Each side cover of a bench instrument needs a hold at its lower front corner. A small bracket on the base provides it, the same part left and right.
- Datum: the base's top face, midway between the bracket's two M4 threads in the base. These lie 24 mm apart, parallel to the cover.
- The cover's inner face is upright, 18 mm outward from the datum. Its M4 screw comes from outside, 20 mm above the base and midway between the two threads. Once the cover is on, nobody can reach behind it.
- The base ends 11 mm outward from the datum.
- Load: a quarter of the cover's 7.2 kg, so 18 N downward at the cover's face.
- Room along the cover: a post stands 24.5 mm from the datum on one side, a foot's stud 40 mm on the other.
- Bent covers scatter by some tenths of a millimetre. They are 1.5 mm steel sheet, with a 5.5 mm hole for the M4 screw.
- 400 brackets a year.

Two faces at a right angle and 18 N make this a simple bent angle. It is laser-cut from 2 mm steel with one bend.

The foot is 28 mm deep and 40 mm long, which leaves more than 4 mm to the post. It reaches 7 mm past the base's edge, so that the upright wall lies flat against the cover. The foot is weakest across its two screw holes, 18 mm from the load: 18 x 18 / ((40 - 11) x 2² / 6) = 17 MPa, far below what mild steel bears.

The wall is 30 mm high. Its hole, 20 mm up, takes a pressed-in nut, because the cover's screw comes from outside and a loose nut could not be held. At that height the nut is well clear of the bend.

The foot's holes are 5.5 mm for M4 screws. The bracket can shift 0.75 mm each way. Its screws are out of reach once the cover is on, so it is set beforehand, with the wall 7 mm past the base's edge, and tightened. The cover's scatter is then taken up by the cover: along its face by its 5.5 mm hole, and toward the wall by its thin sheet, which the screw draws in by some tenths. The bracket is symmetrical, so one part fits both sides.

The part in build123d (millimetres):

```python
"""Cover bracket."""

from functools import cache
from build123d import *

X, Y, Z = Vector(1, 0, 0), Vector(0, 1, 0), Vector(0, 0, 1)
LOOSE = {3: 4.2, 4: 5.5}  # where bent sheets or castings meet
CLINCH = {3: (4.2, 6.3, 1.5), 4: (5.4, 7.9, 2)}  # self-clinching nuts: hole, body, height


def pm(half, middle=0):
    return middle - half, middle + half


def grid(us, vs):
    return [(u, v) for u in us for v in vs]


HEIGHT = 915
BACK, COVER_X, COVER_T, FRAME_T, BEND_R = 716, 266.5, 1.5, 2, 2
FOOT_H = 20
BASE_T = 25
FLOOR = FOOT_H + BASE_T
FRONT_Y, REAR_Y, SHELF_Z = 16, 596, 690  # inner faces of the bulkheads, top of the shelf
SHELF_SCREWS = grid(pm(150), [SHELF_Z - 15])
BRACKET_X, BRACKET_Y = 247, 125
SIDE_SCREWS = [(BRACKET_Y, FLOOR + 20), (BRACKET_Y, SHELF_Z - 15), *grid([REAR_Y - 16], (FLOOR + 20, SHELF_Z - 15))]
TOP_SCREWS = grid(pm(250), (80, 380, 680))
REAR_COVER_SCREWS = grid(pm(250), (70, 215))
BEAM_Y = 278
SUMP_DEPTH = 5
HANGING_TIES = [(-100, BEAM_Y)]
HOSE_TIES = grid([60], (440, 150))
LOAD_Y = -29
JAW_T = 8
JAW_OPEN = 5
ROD_L = 50
PORTAL_Y = (28, LOAD_Y + JAW_OPEN + JAW_T + ROD_L)
DOOR_GUIDE_X, DOOR_GUIDE_Z, CYLINDER_SCREWS = 117, (265, 365, 465), [(-8, 520), (8, 640)]
MAGNET_X = 84
MAGNET_Z = 387
BOTTLE_X = -140
CADDY_SCREWS = grid(pm(54, BOTTLE_X), [130])
VACUUM_X = 213
FAN_AT = (0, 835)
FAN_SCREWS = grid(pm(52.5, FAN_AT[0]), pm(52.5, FAN_AT[1]))


def on(point, way=Z, across=None):
    return Location(Plane(point, x_dir=across or (Y if way.X else X), z_dir=way))


def up(points, z):
    return [on((x, y, z)) for x, y in points]


def front(points, y):
    return [on((x, y, z), -Y) for x, z in points]


def rear(points, y):
    return [on((x, y, z), Y) for x, z in points]


def beside(points, x, side=1):
    return [on((side * x, y, z), X * side) for y, z in points]


def within(frame, spots):
    return [frame * spot for spot in spots]


def behind(spots, grip):
    return [spot * on((0, 0, -grip), -Z) for spot in spots]


UNITS = {"Power supply": (115, 215, 50, on((-175, 440, SHELF_Z))),
         "Computer": (130, 100, 50, on((0, 540, SHELF_Z))),
         "RF unit": (110, 170, 60, on((175, 440, SHELF_Z))),
         "HV module": (50, 30, 20, on((-170, REAR_Y, 282), -Y)),
         "Air valves": (80, 50, 36, on((-20, REAR_Y, 620), -Y)),
         "Vacuum valve": (36, 40, 28, on((VACUUM_X, REAR_Y + FRAME_T, 520), Y)),
         "Water trap": (50, 30, 50, on((VACUUM_X, REAR_Y + FRAME_T, 150), Y)),
         "Pump": (56, 56, 80, on((110, REAR_Y + FRAME_T, 100), Y)),
         "Leak sensor": (20, 20, 12, on((-70, 300, FLOOR - SUMP_DEPTH))),
         "Door switch": (20, 14, 10, on((MAGNET_X, PORTAL_Y[1], MAGNET_Z), Y)),
         "Plate sensor": (20, 20, 24, on((39, PORTAL_Y[1], MAGNET_Z), Y))}
REAR_UNITS = ("HV module", "Air valves", "Vacuum valve", "Water trap", "Pump")


def flange_holes(unit):
    wide, long = UNITS[unit][:2]
    return grid(pm(wide / 2 + 6), pm(long / 2 - 15) if long > 90 else [0])


def unit_screws(*units, z=2):
    return [spot for unit in units for spot in within(UNITS[unit][3], up(flange_holes(unit), z))]


def box(xs, ys, zs, mode=Mode.ADD):
    with Locations((min(xs), min(ys), min(zs))):
        Box(*(abs(b - a) for a, b in (xs, ys, zs)), align=Align.MIN, mode=mode)


def holes(spots, d, depth=None):
    with Locations(*spots):
        Hole(d / 2, depth)


def pan(plane, us, vs, t, *flanges):
    """Sheet on the plane. A flange is (way in the plane, place of its outer face, height); corners stay open."""
    with BuildPart() as p:
        box(us, vs, (0, t))
        for way, face, high in flanges:
            edge = max(way.dot(Vector(u, v)) for u, v in grid(us, vs))
            span = vs if way.X else us
            middle = (Y if way.X else X) * (sum(span) / 2)
            face *= way.X + way.Y
            with BuildSketch(Plane(middle, x_dir=way, z_dir=way.cross(Z))) as section:
                Polygon((edge, 0), (face, 0), (face, high), (face - t, high), (face - t, t), (edge, t), align=None)
                fillet(section.vertices().sort_by_distance((face, 0, 0))[0], BEND_R + t)
                fillet(section.vertices().sort_by_distance((face - t, t, 0))[0], BEND_R)
            extrude(amount=(span[1] - span[0]) / 2, both=True)
    add(plane * p.part)


INSIDE_X = COVER_X - COVER_T


def side_nuts(points):
    return [spot for side in pm(1) for spot in behind(beside(points, INSIDE_X, side), FRAME_T)]


COVER_NUTS = behind(up(TOP_SCREWS, HEIGHT) + rear(REAR_COVER_SCREWS, BACK), 2 * COVER_T)
CLINCHED = {"Front bulkhead": {4: front(SHELF_SCREWS + grid(pm(DOOR_GUIDE_X), DOOR_GUIDE_Z), FRONT_Y - FRAME_T),
                               3: front(CYLINDER_SCREWS, FRONT_Y - FRAME_T)},
            "Rear bulkhead": {4: rear(SHELF_SCREWS + FAN_SCREWS, REAR_Y + FRAME_T) + front(CADDY_SCREWS, REAR_Y) + side_nuts(SIDE_SCREWS[2:])
                              + behind(unit_screws(*REAR_UNITS), 2 + FRAME_T)},
            "Shelf": {4: behind(unit_screws("Power supply", "Computer", "RF unit"), 2 + FRAME_T) + side_nuts(SIDE_SCREWS[1:2])
                      + up(HANGING_TIES + HOSE_TIES, SHELF_Z)},
            "Cover bracket": {4: behind(beside([(0, SIDE_SCREWS[0][1] - FLOOR)], INSIDE_X - BRACKET_X), FRAME_T)},
            "Left cover": {3: [spot for spot in COVER_NUTS if spot.position.X < 0]},
            "Right cover": {3: [spot for spot in COVER_NUTS if spot.position.X > 0]}}


def clinch_holes(piece):
    for d, spots in CLINCHED[piece].items():
        holes(spots, CLINCH[d][0], 3)


@cache
def make_cover_bracket():
    with BuildPart() as p:
        pan(Plane.XY, (-10, 5), pm(20), FRAME_T, (X, INSIDE_X - BRACKET_X, 30))
        holes(up(grid([0], pm(12)), 0), LOOSE[4])
        clinch_holes("Cover bracket")
    return p.part


result = make_cover_bracket()
```
